This is the lower deck of a racing quadcopter, which ties the arms, circuit boards, camera cage and rear posts together; 1,500 are needed a year. From its centre (x across, y aft, in mm), M3 bolts pass at (±15.25, ±15.25) for the boards and at (±36.4, ±30.4) and (±22.6, 0) for four arms, each 15 wide, lying under the plate and running out from the board bolts at 35.7° to x. M3 screws from below hold the cage at (±17, -53) and the posts at (±15.5, 50.2), and M2 screws hold a transmitter at (-8.3, 34.2) and (-16.3, 43.2). Each cage side also has a locating lug, 2.5 square and 1.3 long, at (±15.75, -38.5). Each arm lifts with 12 N, 87.7 from its board bolt, and the payload above adds 30 N.

The plate must hold many bolts in place and take the arms' upward push, which is 12 × 87.7 / 26 = 40 N at each outer arm bolt. It is routed from 1.5 mm phenolic laminate: flat, cheap and insulating under the boards.

Four ears follow the arms out to 32.5 mm from the board bolts and are slightly wider than the arms, so each arm bears on the plate across its full width. The waist between the ears bulges out round the side bolts. Nose and tail run on to the cage and post screws, which makes the plate 114 mm long.

M3 holes are 3.2 mm. The lugs sit in slots 2.6 mm wide, which leaves 0.1 mm of play across and stops each cage side from turning on its single foot screw. Windows at the nose, middle and tail take out sheet between the bolts to save mass. The section beside the rear ears has the least to spare under the 30 N and should be load-tested first.

CAD program (FreeCAD, mm):

```python
"""Main plate."""

import math
import FreeCAD as App
import Part
from FreeCAD import Vector

WHEELBASE = 218
SPREAD = 37.5  # angle of the diagonals to the cross axis
MOTOR_X = WHEELBASE / 2 * math.cos(math.radians(SPREAD))
MOTOR_Y = WHEELBASE / 2 * math.sin(math.radians(SPREAD))
STACK = 30.5 / 2  # standard 30.5 mm square of M3 for the boards
ARM_ANGLE = math.degrees(math.atan2(MOTOR_Y - STACK, MOTOR_X - STACK))
CORNERS = [(1, -1), (1, 1), (-1, 1), (-1, -1)]  # front left, rear left, rear right, front right
M3_CLEAR, M2_CLEAR = 3.2, 2.2
PLATE_T = 1.5
EAR_BOLT, EAR_END, EAR_IN, EAR_OUT = 26, 32.5, 9, 7.8  # along and across the arm
WAIST_X, WAIST_Y, WAIST_BULGE = 25, 7, 1.8
SIDE_BOLT_X = 22.6  # its head lifts out past the speed controller
CENTRE_WINDOW = (10, 18)
NOSE_Y, NOSE_X, TAIL_Y = -57.7, 20.8, 56.2
NOSE_WINDOW, NOSE_WINDOW_AT = (7.6, 17), (7, -42)
TAIL_WINDOW, TAIL_WINDOW_Y = (9.2, 13), 34.5
TIE_SLOT, TIE_SLOTS_AT = (4, 2.2), [(4.7, 46), (4.7, 51.7), (-4.7, 46), (-4.7, 51.7)]
DECK_HOLE, DECK_HOLES_AT = 2, [(12.5, 27), (12.5, 37), (-12.5, 27), (-12.5, 37)]
CAGE_T = 5
CAGE_X = 17
CAGE_WEB = 2.5
CAGE_SCREWS_Y = (-53, -31)
LUG_Y = -38.5
LUG_L = 2.5
LUG_PLAY = 0.1
POST_X = 15.5
POST_SCREW_Y = 50.2
VTX_AT = (-12.3, 38.7)
VTX_HOLES = [(4, -4.5), (-4, 4.5)]


def turned(u, v, angle):
    c, s = math.cos(math.radians(angle)), math.sin(math.radians(angle))
    return u * c - v * s, u * s + v * c


def from_arm(along, across):
    """A place on the rear left arm, in the frame's x and y."""
    x, y = turned(along, across, ARM_ANGLE)
    return STACK + x, STACK + y


def four(x, y):
    return [(sx * x, sy * y) for sx, sy in CORNERS]


def both_sides(half):
    """Closes the +x half of an outline with its mirror image."""
    return half + [(-x, y, r) for x, y, r in reversed(half) if x]


def outline(corners):
    """A face through corners (x, y, radius), given anticlockwise."""
    points = [Vector(x, y, 0) for x, y, r in corners]
    arcs = []
    for i, (x, y, r) in enumerate(corners):
        p = points[i]
        u = (points[i - 1] - p).normalize()
        v = (points[(i + 1) % len(points)] - p).normalize()
        half_angle = u.getAngle(v) / 2
        tangent = r / math.tan(half_angle)
        middle = (u + v).normalize() * (r / math.sin(half_angle) - r)
        arcs.append((p + u * tangent, p + middle, p + v * tangent))
    edges = []
    for i, (start, middle, end) in enumerate(arcs):
        edges.append(Part.Arc(start, middle, end).toShape())
        edges.append(Part.LineSegment(end, arcs[(i + 1) % len(arcs)][0]).toShape())
    return Part.Face(Part.Wire(edges))


def window(size, at, r):
    """A rectangle with round corners, centred on a place."""
    w, h = size[0] / 2, size[1] / 2
    return outline([(at[0] + sx * w, at[1] + sy * h, r) for sx, sy in CORNERS])


def slot(centres, width, at):
    """A slot along y, from the distance between its end centres."""
    x, y = at
    h, r = centres / 2, width / 2
    a, b = Vector(x + r, y - h, 0), Vector(x + r, y + h, 0)
    c, d = Vector(x - r, y + h, 0), Vector(x - r, y - h, 0)
    return Part.Face(Part.Wire([
        Part.LineSegment(a, b).toShape(),
        Part.Arc(b, Vector(x, y + h + r, 0), c).toShape(),
        Part.LineSegment(c, d).toShape(),
        Part.Arc(d, Vector(x, y - h - r, 0), a).toShape(),
    ]))


def holes(diameter, places):
    return [Part.makeCylinder(diameter / 2, PLATE_T + 2, Vector(x, y, -1)) for x, y in places]


STACK_BOLTS = four(STACK, STACK)
ARM_BOLTS = four(*from_arm(EAR_BOLT, 0)) + [(SIDE_BOLT_X, 0), (-SIDE_BOLT_X, 0)]
FOOT_SCREWS = [(s * CAGE_X, CAGE_SCREWS_Y[0]) for s in (1, -1)] + [(s * POST_X, POST_SCREW_Y) for s in (1, -1)]
VTX_SCREWS = [(VTX_AT[0] + x, VTX_AT[1] + y) for x, y in VTX_HOLES]
EAR = [(WAIST_X, WAIST_Y, 8), (*from_arm(22, -EAR_IN - 0.4), 20), (*from_arm(EAR_END, -EAR_IN), 3), (*from_arm(EAR_END, EAR_OUT), 3)]
EARS = [(x, -y, r) for x, y, r in reversed(EAR)] + [(WAIST_X + WAIST_BULGE, 0, 10)] + EAR

front, rear = from_arm(12.5, EAR_OUT), from_arm(13.7, EAR_OUT)
half = [(9, NOSE_Y + 1.2, 10), (14, NOSE_Y, 10), (NOSE_X, NOSE_Y, 3), (NOSE_X, -front[1], 4), *EARS, (*rear, 4), (19.2, 52.5, 3), (16, TAIL_Y, 3)]
plate = outline(both_sides(half)).extrude(Vector(0, 0, PLATE_T))

openings = [window(NOSE_WINDOW, (s * NOSE_WINDOW_AT[0], NOSE_WINDOW_AT[1]), 1.5) for s in (1, -1)]
openings.append(window(TAIL_WINDOW, (0, TAIL_WINDOW_Y), 1.5))
openings.append(window(CENTRE_WINDOW, (0, 0), 3))
openings += [slot(TIE_SLOT[0] - TIE_SLOT[1], TIE_SLOT[1], at) for at in TIE_SLOTS_AT]
openings += [slot(LUG_L, CAGE_WEB + LUG_PLAY, (s * (CAGE_X - (CAGE_T - CAGE_WEB) / 2), LUG_Y)) for s in (1, -1)]

cuts = [face.extrude(Vector(0, 0, PLATE_T)) for face in openings]
cuts += holes(M3_CLEAR, STACK_BOLTS + ARM_BOLTS + FOOT_SCREWS)
cuts += holes(DECK_HOLE, DECK_HOLES_AT)
cuts += holes(M2_CLEAR, VTX_SCREWS)

result = plate.cut(cuts)
Part.show(result)
```
